The floor of a refrigerated benchtop centrifuge carries all its units; 600 a year. Positions are (x, y) in mm from the rotor's axis, y to the rear.

- Carry 90 kg on M6 feet: x −174 and 340, y −185 and 238.
- M8 posts: (±165, −150), (±85, 172).
- M8 motor mounts: (0, 75), (±65, −37.5).
- M8 gas-spring block: (−148.9, 108).
- M6 compressor feet: x 219.2 and 320.8, y −37.5 and 127.5.
- M4 units: (295, −237), (295, −103), (80, −220), (80, −120), (190, −237), (190, −153), (135, −225), (135, −165), (204, 220), (334, 220).
- M4 earth studs, pressed in from below: (−20, 235), (115, 30), (−10, −195).
- M4 cabinet nuts: x −192 and 358, y −235, 20 and 270; x −150, 83 and 316, y −267 and 279.
- Let cooling air in from below.
- Stay within the cabinet: x −202 to 368, y −282 to 292.

Everything it carries stands on one level, so a flat plate does the job: 6.35 mm S235, laser-cut, drilled and tapped, then zinc-plated because room air passes through it.

The feet are 514 mm apart. With all 90 kg (883 N) at mid-span, the stress is 883 x 514 / 4 / 3,700 = 31 MPa and the sag about 1 mm. A 3 mm plate would sag some 9 mm. The thickness also gives M6 and M4 threads a full diameter, so feet, compressor and units need no nuts.

Posts, motor mounts and spring block have threads of their own and get plain 9 mm holes, screwed from below. The cabinet has nuts and gets 4.5 mm holes. The earth studs are pressed into plain 4 mm holes, which aren't tapped.

At 564 x 567 mm the edge lies 3 to 4 mm inside the cabinet's faces. Air enters through eight slots of 80 x 8 mm, with 10 mm bars between them, in the bare floor at the front left.

The model, in build123d:

```python
"""Base."""

from math import cos, radians, sin
from build123d import *

Z = Vector(0, 0, 1)
CUT = Mode.SUBTRACT
HEAVY = 6.35
CLEAR = {3: 3.4, 4: 4.5, 5: 5.5, 6: 6.6, 8: 9}
SHOULDER = 6.15
LEFT = -202
RIGHT = 368
REAR = 292
FOOT_H = 25
FLOOR = FOOT_H + HEAVY
FEET = [(x, y) for x in (LEFT + 28, RIGHT - 28) for y in (-185, 238)]
SIDE_SCREWS = [(x, y) for x in (LEFT + 10, RIGHT - 10) for y in (-235, 20, 270)]
PANEL_XS = (-150, 83, 316)  # screws of front and rear panel
PANEL_FOOT = -282
PANEL_SCREWS = [(x, y) for y in (PANEL_FOOT + 15, REAR - 13) for x in PANEL_XS]
POSTS = [(-165, -150), (165, -150), (-85, 172), (85, 172)]
ISOLATORS = [(75 * cos(radians(a)), 75 * sin(radians(a))) for a in (90, 210, 330)]
STRUT_X = -162
STRUT_FOOT_Y = 108
STRUT_SEAT = STRUT_X + SHOULDER / 2
BLOCK_W = 20
BLOCK_AT = (STRUT_SEAT + BLOCK_W / 2, STRUT_FOOT_Y)
COMPRESSOR = (270, 45)
COMPRESSOR_FEET = [(COMPRESSOR[0] + x, COMPRESSOR[1] + y) for x in (-50.8, 50.8) for y in (-82.5, 82.5)]
CONDENSER_X = 269
CONDENSER_Y = 232
CONDENSER_FEET = [(CONDENSER_X + x, CONDENSER_Y - 12) for x in (-65, 65)]
INVERTER = ((295, -170), (80, 120, 125), 134)
SUPPLY = ((80, -170), (52, 88, 33), 100)
RESISTOR = ((190, -195), (24, 70, 20), 84)
RELAY = ((135, -195), (34, 50, 47), 60)
UNIT_SCREWS = [(x, y + s * span / 2) for (x, y), _, span in (INVERTER, SUPPLY, RESISTOR, RELAY) for s in (-1, 1)] + CONDENSER_FEET
EARTH_STUDS = [(-20, 235), (115, 30), (-10, -195)]  # on the base: for lid and cabinet, for the units, for the front panel


def outline(points):
    """A face through (x, y) corners; a third number rounds that corner."""
    with BuildSketch() as face:
        Polygon(*[p[:2] for p in points], align=None)
        for x, y, *radius in points:
            if radius:
                fillet(face.vertices().sort_by_distance((x, y, 0))[0], radius[0])
    return face.sketch if face.face().normal_at().Z > 0 else Sketch([-face.face()])


def at(point, way=Z):
    return Plane(point, z_dir=way).location


def level(points, z):
    return [(x, y, z) for x, y in points]


def boss(points, way, d, length, mode=Mode.ADD):
    with Locations(*[at(p, way) for p in points]):
        Cylinder(d / 2, length, align=(Align.CENTER, Align.CENTER, Align.MIN), mode=mode)


def drill(points, way, d, depth):
    boss(points, way, d, depth, CUT)


with BuildPart() as base:
    with BuildSketch(Plane.XY.offset(FOOT_H)):
        add(outline([(LEFT + 3, PANEL_FOOT + 4, 4), (RIGHT - 3, PANEL_FOOT + 4, 4), (RIGHT - 3, REAR - 3, 4), (LEFT + 3, REAR - 3, 4)]))
        with Locations((-70, -130)), GridLocations(18, 0, 8, 1):  # air inlet
            SlotOverall(80, 8, rotation=90, mode=CUT)
    extrude(amount=HEAVY)
    for places, d in ((SIDE_SCREWS + PANEL_SCREWS, CLEAR[4]), ([*POSTS, *ISOLATORS, BLOCK_AT], CLEAR[8]), (FEET + COMPRESSOR_FEET, 6), (UNIT_SCREWS + EARTH_STUDS, 4)):
        drill(level(places, FLOOR), -Z, d, HEAVY)

result = base.part
```
